Of the loose gears in this small motor, this one carries the most. It turns at 60-72 rpm on a fixed 2.5 mm pin, 14.2 mm from the can's axis; the can's inside radius is 24.4. With the cover's inner face as zero, a steel plate lies at 7.5.

Its driver has 13 teeth, module 0.7, shift +0.3, is 13.65 mm away, and has teeth at 4.1-7.2. It turns the output wheel: 22 teeth, module 0.8, shift -0.3, 13.2 mm away, at 0.5-4.1. Both ratios are 2. The driver floats 0.15 mm each way and the output wheel 0.2. On the output axis, above that wheel, stands a bearing 6.4 across. The rotor's neck, 7.6 across, is on the can's axis.

Blocked shaft: 110 N mm in pulses, warm, for as long as someone leaves it. Yearly quantity 500,000.

The output wheel lies low and the driver's teeth high, so this gear carries its wheel on top and its pinion below. The ratios give 26 teeth at module 0.7 and 11 at module 0.8.

Blocked, the pinion pushes with 110/4.4 = 25 N. With the floats at their worst, 3.35 mm of width stays in mesh: 25/(3.35 × 0.8 × 0.27) = 35 MPa. I choose glass-filled nylon for that, moulded in one piece.

The wheel's tips reach 9.6 mm from the pin. They clear the can by 0.6 mm and the output bearing by 0.4 mm, so a coarser tooth with the same count wouldn't fit. A recess 0.8 mm deep in the upper face brings the 2.4 mm wheel down to a 1.6 mm web. The sleeve, 4.4 mm across with a 2.6 mm bore, stops 0.15 mm short of cover and plate and takes the thrust.

The part in CadQuery (millimetres):

```python
"""Third gear."""

from math import acos, cos, degrees, pi, radians, sin, tan
import cadquery as cq

GEAR_ROOM = 7.5
MESHES = (  # module, pinion teeth, wheel teeth, the wheel's faces above the cover
    (0.6, 10, 25, (0.5, 1.7)),
    (0.6, 12, 24, (2.3, 4.1)),
    (0.7, 13, 26, (4.7, 7.1)),
    (0.8, 11, 22, (0.5, 4.1)),
)
PRESSURE, SHIFT, BACKLASH, GEAR_RIM = radians(20), 0.3, 0.2, 2.5  # shift, backlash and the rim under the roots in modules
AXLE_D = 2.5
SLEEVE_D = 4.4
SLEEVE_FILLET = 0.1
OVERHANG = 0.1
RUN_PLAY = 0.1
END_FLOAT = 0.15


def polar(r, angle):
    return r * cos(radians(angle)), r * sin(radians(angle))


def disc(d, z0, z1):
    return cq.Workplane("XY", origin=(0, 0, z0)).circle(d / 2).extrude(z1 - z0)


def teeth(module, count, shift, z0, z1):
    """Involute spur teeth with round roots; one tooth points along x."""
    pitch = module * count / 2
    base, root, tip = pitch * cos(PRESSURE), pitch + (shift - 1.25) * module, pitch + (shift + 1) * module
    foot = max(base, root + 0.4 * module)
    at_base = (pi / 2 + 2 * shift * tan(PRESSURE) - BACKLASH / 2) / count + tan(PRESSURE) - PRESSURE
    radii = [foot + (tip - foot) * share for share in (0, 0.1, 0.3, 0.6, 1)]
    flank = [(r, degrees(at_base - tan(acos(base / r)) + acos(base / r))) for r in radii]
    step = 360 / count
    gear = cq.Workplane("XY", origin=(0, 0, z0)).moveTo(*polar(foot, -flank[0][1]))
    for a in (step * n for n in range(count)):
        rising = [polar(r, a - half) for r, half in flank]
        falling = [polar(r, a + half) for r, half in reversed(flank)]
        gear = (
            gear.spline(rising[1:], includeCurrent=True)
            .threePointArc(polar(tip, a), falling[0])
            .spline(falling[1:], includeCurrent=True)
            .threePointArc(polar(root, a + step / 2), polar(foot, a + step - flank[0][1]))
        )
    return gear.close().extrude(z1 - z0)


def sleeve_roots(body):
    """The edges where a sleeve leaves the body that it runs through."""
    return (
        body.edges("%CIRCLE")
        .filter(lambda edge: abs(edge.Length() - pi * SLEEVE_D) < 0.001)
        .sort(lambda edge: edge.Center().z)[1:-1]
    )


def recess(n):
    """Radius, floor and open face of the recess in the wheel of mesh n, on the side away from its pinion."""
    module, _, count, (low, high) = MESHES[n]
    back, face = (high, low) if n + 1 < len(MESHES) and MESHES[n + 1][-1][0] > low else (low, high)
    return module * (count / 2 - SHIFT - 1.25 - GEAR_RIM), face + (back - face) / 3, face


def wheel(n):
    """Wheel of mesh n; z = 0 is the cover's inner face."""
    module, _, count, (low, high) = MESHES[n]
    r, floor, face = recess(n)
    return teeth(module, count, -SHIFT, low, high).cut(disc(2 * r, floor, face))


n = 2

low, high = MESHES[n][-1]
module, count, _, (next_low, next_high) = MESHES[n + 1]
start, end = (high, next_high + OVERHANG) if next_low > low else (next_low - OVERHANG, low)
gear = (
    wheel(n)
    .union(teeth(module, count, SHIFT, start, end))
    .union(disc(SLEEVE_D, END_FLOAT, GEAR_ROOM - END_FLOAT))
)
gear = sleeve_roots(gear).fillet(SLEEVE_FILLET)

result = gear.cut(disc(AXLE_D + RUN_PLAY, 0, GEAR_ROOM))
```
